This shaft end carries and drives one end of a conveyor roller. Measured from its inner end, it is held by a disc at 0 to 10 mm and a plug at 162 to 178 mm, both with 30 mm bores. A chain sprocket, 25 mm bore with an 8 × 7 × 20 key, has its inner face at 186.4 mm and must slide 3 mm each way to find its chain. A 25 mm bearing is centred at 260 mm. A worm reducer with an 18 mm hollow shaft, 78 mm long and centred at 380 mm, drives it through a 6 × 6 × 40 key.

At a stall it takes 39 N m, 1,270 N at the bearing, and 540 N from the reducer's torque arm, acting at 296 mm. Sixty a year.

Everything but the disc slides on from the outer end, so the diameters step down outward from a 32 mm bar: 30, 25, then 18 mm. The inner end is 30 mm again for the disc. Seats are 0.02 mm under size, with lead-ins.

The 25 mm shoulder lies at 183.4 mm, 3 mm behind the sprocket, which gives it its inward slide.

Three sections decide the steel:
- where the sprocket's 4 mm deep keyseat begins, 192 mm along, (1,270 × 68 + 540 × 104) / 1,250 = 114 MPa in bending, if both forces pull the same way
- at the step to 18 mm, 341 mm along, 540 × 45 / 573 = 42 MPa
- under the reducer's 3.5 mm deep keyseat, counting only 14.5 mm of diameter, 39 N m gives 65 MPa in shear

S355 bright bar covers all three and welds well. The journal is turned against a centre because it is 407 mm long and slender. Its keyseats are milled once the roller is welded, in line with the other end's.

CAD program (build123d, mm):

```python
"""Drive journal."""

from build123d import *

X, Y, Z = Vector(1, 0, 0), Vector(0, 1, 0), Vector(0, 0, 1)
CHAIN_X = 930
TOOTH_WIDTH = 7.2
ROLLER_X = 918
PLUG_LENGTH = 16
DISC_LENGTH = 10
JOURNAL_X, JOURNAL_BAR, JOURNAL_ROOT, JOURNAL_D, DRIVE_D, PLUG_X = 740, 32, 30, 25, 18, ROLLER_X - PLUG_LENGTH
SPROCKET_X = CHAIN_X - TOOTH_WIDTH / 2
SPROCKET_SHIFT = 3  # each way: a sprocket slides on its key into line with its chain before its set screw locks it
JOURNAL_SHOULDER_X = SPROCKET_X - SPROCKET_SHIFT
KEY = (8, 7, 20)
DRIVE_KEY = (6, 6, 40)
KEY_X = 942
REDUCER_X = 1120
REDUCER_WIDTH = 78
REDUCER_FACE = REDUCER_X - REDUCER_WIDTH / 2


def outline(points):
    """A polygon; a third number rounds that corner."""
    with BuildSketch() as shape:
        Polygon(*[p[:2] for p in points], align=None)
        for u, v, *radius in points:
            if any(radius):
                fillet(shape.vertices().sort_by_distance((u, v))[0], radius[0])
    return shape.sketch


def slots(length, width, points, angle=0):
    with BuildSketch() as shape:
        with Locations(*points):
            SlotOverall(length, width, rotation=angle)
    return shape.sketch


def pad(axis, shape, start, end, mode=Mode.ADD):
    plane, along = {"X": (Plane.YZ, X), "Y": (Plane.XZ, Y), "Z": (Plane.XY, Z)}[axis]
    sketch = outline(shape) if isinstance(shape, list) else shape
    extrude(Pos(along * start) * (plane * sketch), amount=end - start, dir=along, mode=mode)


def cut(axis, shape, start, end):
    pad(axis, shape, start, end, Mode.SUBTRACT)


def turned(profile, mode=Mode.ADD):
    """A profile of (radius, z) revolved about z."""
    revolve(Plane.XZ * outline(profile), Axis.Z, mode=mode)


def keyseat(key, d, x):
    cut("X", slots(key[2], key[0], [(0, x - JOURNAL_X)], 90), d / 2 - key[1] / 2 - 0.5, d)


def journal_steps(steps):
    """The disc's seat, the plain bar, then steps of (diameter, the x where it ends), each with a lead-in at its outer end."""
    r, start = JOURNAL_ROOT / 2 - 0.01, PLUG_X - JOURNAL_X
    profile = [(0, 0), (r - 0.5, 0), (r, 0.5), (r, DISC_LENGTH), (JOURNAL_BAR / 2, DISC_LENGTH), (JOURNAL_BAR / 2, start)]
    for d, x in steps:
        r, end = d / 2 - 0.01, x - JOURNAL_X
        profile += [(r, start), (r, end - 0.5), (r - 0.5, end)]
        start = end
    turned(profile + [(0, start)])
    keyseat(KEY, JOURNAL_D, KEY_X)


with BuildPart() as piece:
    journal_steps([(JOURNAL_ROOT, JOURNAL_SHOULDER_X), (JOURNAL_D, REDUCER_FACE), (DRIVE_D, REDUCER_FACE + 66)])
    keyseat(DRIVE_KEY, DRIVE_D, REDUCER_X)

result = piece.part
```
